In a mobile robot, a tall column has to stand over the battery. Four of these parts carry its foot plate above the deck.

- Positions from the battery's centre: (±60, ±95).
- The deck is 6 mm thick; its top is the height datum. The foot plate is 10 mm thick, with its underside at 190 mm. Both have 9 mm holes for M8 × 25 screws on those positions.
- The battery is 165 mm wide in y and can shift 1 mm to either side. It slides out lengthwise between the parts and must not touch them.
- Worst load on one part: 550 N along it, from a push high on the robot, or 80 N across it, from an off-centre blow on the stop button.
- Dry hall, moderate price.
- Yearly need: 80.

The battery sets the thickness. Its side can reach y = 83.5. The post's centre is meant to be at 95, but an M8 screw has 0.5 mm of play to each side in a 9 mm hole, so it can end up at 94.5. A 22 mm post would then reach in to 83.5 as well, and the battery could rub on it. So the diameter is 20 mm, which leaves 1 mm at worst.

At 20 mm it is still stiff enough in 6061-T6. With both ends clamped, 80 N across gives 80 × 190³ / (12 × 69,000 × 7,854) = 0.08 mm. The bending stress at the tapped ends is 80 × 95 / 765 = 9.9 MPa.

Length is 190 mm, faced square on a lathe, since the four posts together set how upright the column stands. The edges have 0.5 mm chamfers.

Each end has an M8 thread 22 mm deep. The lower screw reaches in 19 mm and the upper one 15, nearly twice its diameter, which suits aluminium.

CAD program (CadQuery, mm):

```python
"""Bridge post."""

import cadquery as cq

PITCH = {3: 0.5, 4: 0.7, 5: 0.8, 6: 1, 8: 1.25}
LEAD_IN = 0.5
BRIDGE_POST_D, BRIDGE_POST_L, BRIDGE_POST_THREAD = 20, 190, 22
d = BRIDGE_POST_D
length = BRIDGE_POST_L
thread = 8
depth = BRIDGE_POST_THREAD

post = cq.Workplane("XY").circle(d / 2).extrude(length).edges("%CIRCLE").chamfer(LEAD_IN)
for end in ("<Z", ">Z"):
    post = (
        post.faces(end)
        .workplane()
        .cboreHole(thread - PITCH[thread], thread, depth, depth + 3 * PITCH[thread])
    )

result = post
```
